One support for two things beside a tool swivel: its brake caliper and the post of its end stop. Origin on the swivel's axis, x toward the caliper.

- Root: the swivel's housing, 73 outside, which carries the support.
- Caliper: 72 wide, from x = 91 to 158, two M8 threads at x = 138, y = ±20. Braking pulls it with 2.1 kN along y at x = 103, in a plane 57 above the support's middle.
- Post: 16 round bar, upright at x = 80, held by the support. The stop pushes it along y with 1.1 kN, 40 above the support's top.

The tool swings past people, from chest height upward. Quantity: 60 a year.

Caliper and post lie on the same line out from the housing, so one flat arm carries both.

Braking is the hard case. It twists the arm with 2.1 kN × 57 mm = 120 N m, and bends it in its plane with about 140 N m at the housing. There a 12 mm plate about 54 wide sees 54 MPa of shear and 24 MPa of bending, which S235 takes easily. The stop's push twists it less than half as much.

The arm widens from the root to the caliper's 72, so that the post's 16.4 hole at x = 80 still has 26 mm of plate on each side. The back is cut to the housing's radius for the weld. The outer corners are rounded to 10, because it passes people.

Laser cutting gives the outline and the post's hole. The two 9 mm screw holes are drilled in a jig.

The part in build123d (millimetres):

```python
"""Wrist bracket. Carries the tool's caliper and the post that meets the disc's stops."""

from collections import namedtuple
from build123d import *

CLEAR = {4: 4.5, 5: 5.5, 6: 6.6, 8: 9, 10: 11, 12: 13.5, 14: 15.5, 16: 17.5}  # ISO 273
Taper = namedtuple("Taper", "name bore od t b c corner roller count angle lean apex reach grams")
BEARING_32006 = Taper("32006", 30, 55, 17, 17, 13, 1, 5.9, 19, 16, 14.06, -76.8, 87.4, (56, 114))
Seal = namedtuple("Seal", "d od w")
LockNut = namedtuple("LockNut", "size pitch od t washer_od washer_t key")  # DIN 981 nut, DIN 5406 tab washer
SLIP = 0.4  # a cut hole over what is welded into it
Swivel = namedtuple("Swivel", "bearing seal nut gap near far end od wall length pilot_d flange_d flange_t pilot disc_r tight spacer_od")
WRIST = Swivel(BEARING_32006, Seal(40, 62, 7), LockNut(6, 1.5, 45, 7, 49, 1.25, 5), 3, 12, 89, 101, 73, 13, 110, 48, 136, 20, 10, 116, 0.05, 36)
WRIST_STOP_R = 80
WRIST_POST_D = 16
CALIPER_IN = 25
CALIPER_OUT = 42
CALIPER_W = 72
CALIPER_HOLES = [(22, -20), (22, 20)]
BRACKET_T = 12

with BuildPart() as plate:
    with BuildSketch() as outline:
        Polygon((20, -24), (WRIST.disc_r - CALIPER_IN, -CALIPER_W / 2), (WRIST.disc_r + CALIPER_OUT, -CALIPER_W / 2),
                (WRIST.disc_r + CALIPER_OUT, CALIPER_W / 2), (WRIST.disc_r - CALIPER_IN, CALIPER_W / 2), (20, 24), align=None)
        fillet(outline.vertices().group_by(Axis.X)[-1], 10)
        Circle(WRIST.od / 2, mode=Mode.SUBTRACT)
        with Locations((WRIST_STOP_R, 0)):
            Circle((WRIST_POST_D + SLIP) / 2, mode=Mode.SUBTRACT)
        with Locations(*[(WRIST.disc_r + x, y) for x, y in CALIPER_HOLES]):
            Circle(CLEAR[8] / 2, mode=Mode.SUBTRACT)
    extrude(amount=BRACKET_T)

result = plate.part
```
